The lower half of a rail-mounted arrester base: it carries the works and closes the housing. Datum: rail's middle and top; x across the rail.

- Rail: 35 mm wide, lips 1 mm thick; tilts on at −x.
- Sprung clip at +x: 20.8 wide, centred on y 6.5, z −4.2 to −0.1, travel 2.5.
- Housing: 34.6 wide inside, 89 long; windows each side at x 0, ±27 (sill z 5.2) and ±41.3 (sill 2.5).
- Bars, 6.4 × 1.5, at y 0, ±12: undersides at z 2.7 (x ±15.5 to ±26) and 18.2 (x ±26 to ±40). At +x the lower runs join in one plate, y ±15.2, which ends at x 23, and only y 12 runs on and has the upper run, 9 wide at x 30; a 6.4 mm wire passes under it from z 10.5.
- Plugs push down with 75 N each.
- Feelers at x −10, y 0, ±12: 2 mm stems, 3.4 mm springs seated at z 3.5.
- Rocker journals: 3 mm, at x 8, z 11, y ±13.5 to ±15.6.
- Board: 1.6 thick, x 27 to 42.4, z −4.2 to 21, face y −6.8. Its connector, x 35.3 to 44.5, y −15.7 to −8.4, z −4.2 to 11.4, is plugged from +x.
- 20,000 yearly.

Everything in the base but the clip drops in from above, so the foot is a tray with a seat for each piece, and the housing traps them. PBT-GF30 insulates the bars and holds the seats' positions.

A fixed hook at −x leaves 1.2 mm for the rail's 1 mm lip, enough to tilt on. At +x a tunnel guides the clip.

Low blocks under the bars take the plugs' push straight to the rail side. Notched posts carry the upper runs at −x and keep them from turning as the terminal screws are tightened. The post at +x is a fork, about 6.5 mm wide inside and open from z 10.5, so the wire can pass through it.

Each feeler has a guide hole with a cup for its spring. Open-topped slots take the rocker. The board stands in a well, open at +x for its connector, with one end in a grooved post and the other against a plain one.

Three short arms a side, 1.1 mm thick, snap into the housing, whose long walls must do most of the springing: an arm that gave the whole 0.5 mm over its 4 mm of height would strain by 5%, about twice what PBT-GF30 stands. The stiff corners have only small locating pips. The two arms in the windows at x −27 are 2.8 mm wide, against 3.6 mm at x 27: they end at x −28, 0.8 mm clear of the notched posts beside them. At 3.6 mm they would touch the posts, and the gap higher up would be under 0.1 mm, which no mould can form. The mould halves part sideways, which forms hook and tunnel, and a slide from above forms the seats.

The model, in CadQuery:

```python
"""Base foot. Carries the works and snaps into the housing. It tilts about a fixed hook at -x; the clip is at the free end, +x"""

import cadquery as cq

DRAFT = 0.5
RECESS_HALF = 17.6
FOOT_Z = -5.5
CLIP_TRAVEL = 2.5
CLIP_SEATS = (22, 31)
BASE_CLIP_Y = 6.5
BASE_CLIP_HALF = 10.4
FERRULE_HIGH = 3.4
BASE_STRIP = 1.5
BASE_HALF = 44.5
BASE_WIDE = 37
PLATE_Z = 1.5
PLUG_PITCH = 12
PLUGS = (-PLUG_PITCH, 0, PLUG_PITCH)
BASE_WIRE_Z = 16.5
BASE_TONGUE_Z = BASE_WIRE_Z + (FERRULE_HIGH + BASE_STRIP) / 2
BASE_SNAPS = [(-41.3, 2.5, 2.6, 0.25), (-26.6, 5.2, 3.2, 0.55), (0, 5.2, 4.6, 0.7), (27, 5.2, 4, 0.55), (41.3, 2.5, 2.6, 0.25)]  # x, sill, width, barb
SOCKET_Z = 4.2
POST_X, SILL_Z = (28.8, 31.2), 10.5  # under the terminal tongues; the wire holes' lower edge
FEELER_X = -10
FEELER_GUIDE = 3.5
ROCKER = (8, 11)
BOARD_X, BOARD_Z, BOARD_Y, BOARD_THICK = (27, 42.4), (-4.2, 21), -6.8, 1.6


def prism(axis, rect, start, end):
    """A rectangle extruded between two places on the Y or Z axis; it narrows toward the end."""
    x0, x1, y0, y1 = rect
    x, y = (x0 + x1) / 2, (y0 + y1) / 2
    way = 1 if end > start else -1
    if axis == "Z":
        plane = cq.Plane(origin=(x, y, start), xDir=(1, 0, 0), normal=(0, 0, way))
    else:
        plane = cq.Plane(origin=(x, start, y), xDir=(1, 0, 0), normal=(0, way, 0))
    length = abs(end - start)
    return cq.Workplane(plane).rect(x1 - x0, y1 - y0).extrude(length, taper=DRAFT if length > 3 else 0)


def foot_tray():
    return prism("Z", (19.2, 46, -15.8, -8.3), PLATE_Z, BOARD_Z[0]).union(
        prism("Z", (19.2, 42.5, -15.8, -5.2), PLATE_Z, BOARD_Z[0])
    )


def foot_tunnel():
    start, end = BASE_CLIP_Y + BASE_CLIP_HALF + 0.2, BASE_CLIP_Y - BASE_CLIP_HALF - 0.2
    tunnel = prism("Y", (15, 46, -4.4, -2.7), start, end)
    for x0, x1, top in (
        (15, CLIP_SEATS[1], -0.5),
        (19.4, CLIP_SEATS[1], 0.2),
        (32.5, 46, -1.1),
        (32.5, 34.5 + CLIP_TRAVEL, 0.2),
    ):
        tunnel = tunnel.union(prism("Y", (x0, x1, -4.4, top), start, end))
    return tunnel


side, seat, (x, z) = BASE_WIDE / 2 - 1.4, SOCKET_Z - BASE_STRIP, ROCKER

# the plate, the fixed end with its hook, and the free end
plate = cq.Workplane("XZ").center(0, PLATE_Z / 2).rect(60, PLATE_Z).extrude(side, both=True, taper=DRAFT)
fixed_end = (
    cq.Workplane("XZ")
    .polyline([(-RECESS_HALF, PLATE_Z), (-44.4, PLATE_Z), (-41.4, FOOT_Z), (-RECESS_HALF, FOOT_Z)])
    .close()
    .extrude(side, both=True, taper=DRAFT)
)
hook = (
    cq.Workplane("XZ")
    .polyline([(-30, FOOT_Z), (-17.5, FOOT_Z), (-15.7, -3.2), (-15.7, -2), (-16.3, -1.2), (-30, -1.2)])
    .close()
    .extrude(side, both=True, taper=DRAFT)
)
free_end = (
    cq.Workplane("XZ")
    .moveTo(RECESS_HALF, PLATE_Z)
    .lineTo(RECESS_HALF, -4.2)
    .lineTo(19, FOOT_Z)
    .lineTo(BASE_HALF - 3.5, FOOT_Z)
    .tangentArcPoint((BASE_HALF, FOOT_Z + 3.5), relative=False)
    .lineTo(BASE_HALF, PLATE_Z)
    .close()
    .extrude(side, both=True, taper=DRAFT)
)
foot = fixed_end.union(hook).union(plate).union(free_end)

pocket = prism("Y", (-40.3, -19.6, -4.2, 0.1), side, 0.7)
foot = foot.cut(pocket).cut(pocket.mirror("XZ"))
foot = foot.cut(foot_tray()).cut(foot_tunnel())

for at, sill, wide, barb in BASE_SNAPS:  # the stiff corners get only a locating pip; the arms at -26.6 stand 0.8 clear of the posts
    snap = (
        cq.Workplane("YZ", origin=(at, 0, 0))
        .polyline([(15.9, 1), (17, 1), (17, sill), (side + barb, sill), (side + barb, sill + 0.6), (16.9, sill + 2.6), (16, sill + 2.6)])
        .close()
        .extrude(wide / 2 - 0.2, both=True)
    )
    foot = foot.union(snap).union(snap.mirror("XZ"))

for y in PLUGS:  # a notched post under each terminal tongue
    foot = foot.union(prism("Z", (-POST_X[1], -POST_X[0], y - 4.6, y + 4.6), 1, BASE_TONGUE_Z + 0.4))
    foot = foot.cut(prism("Z", (-33, -27, y - 3.3, y + 3.3), BASE_TONGUE_Z + 1, BASE_TONGUE_Z - BASE_STRIP / 2))

# a fork lets 16 mm of stripped wire in
foot = foot.union(
    prism("Z", (POST_X[0] + 0.4, POST_X[1] + 0.4, PLUG_PITCH - 4.5, PLUG_PITCH + 4.5), 1, BASE_TONGUE_Z - BASE_STRIP / 2)
)
foot = foot.cut(prism("Z", (28.4, 33.4, PLUG_PITCH - 3.3, PLUG_PITCH + 3.3), BASE_TONGUE_Z, SILL_Z))

for y in PLUGS:  # seats for the bars, guides for the feelers with cups for their springs
    foot = foot.union(prism("Z", (-19, -14.2, y - 4.5, y + 4.5), 1, 4))
    foot = foot.union(prism("Z", (14.2, 19, y - 4.5, y + 4.5), 1, 4))
    foot = foot.cut(prism("Z", (-20, -15.4, y - 3.3, y + 3.3), 4, seat))
    foot = foot.cut(prism("Z", (15.4, 20, y - 5, y + 5), 4, seat))
    foot = foot.union(cq.Workplane(origin=(FEELER_X, y, 1)).circle(5.8 / 2).extrude(FEELER_GUIDE + 1, taper=DRAFT))
    foot = foot.cut(cq.Workplane(origin=(FEELER_X, y, FEELER_GUIDE)).circle(3.7 / 2).extrude(2))
    foot = foot.cut(cq.Workplane(origin=(FEELER_X, y, 0.8)).circle(2.3 / 2).extrude(FEELER_GUIDE - 0.8))

cheek = prism("Z", (x - 3.2, x + 3.2, 13.9, 15.5), 1, z + 1.5)
foot = foot.union(cheek).union(cheek.mirror("XZ"))
foot = foot.cut(cq.Workplane("XZ").center(x, z + 1.55).slot2D(2.9 + 3.2, 3.2, 90).extrude(16, both=True))

foot = foot.union(prism("Z", (25.6, 28.5, -9.8, -5), BOARD_Z[0], 6))
foot = foot.union(prism("Z", (40, 42.8, BOARD_Y, -5), BOARD_Z[0], 6))
foot = foot.cut(prism("Z", (BOARD_X[0] - 0.1, 30, BOARD_Y - BOARD_THICK - 0.1, BOARD_Y + 0.1), 6, BOARD_Z[0]))

result = foot
```
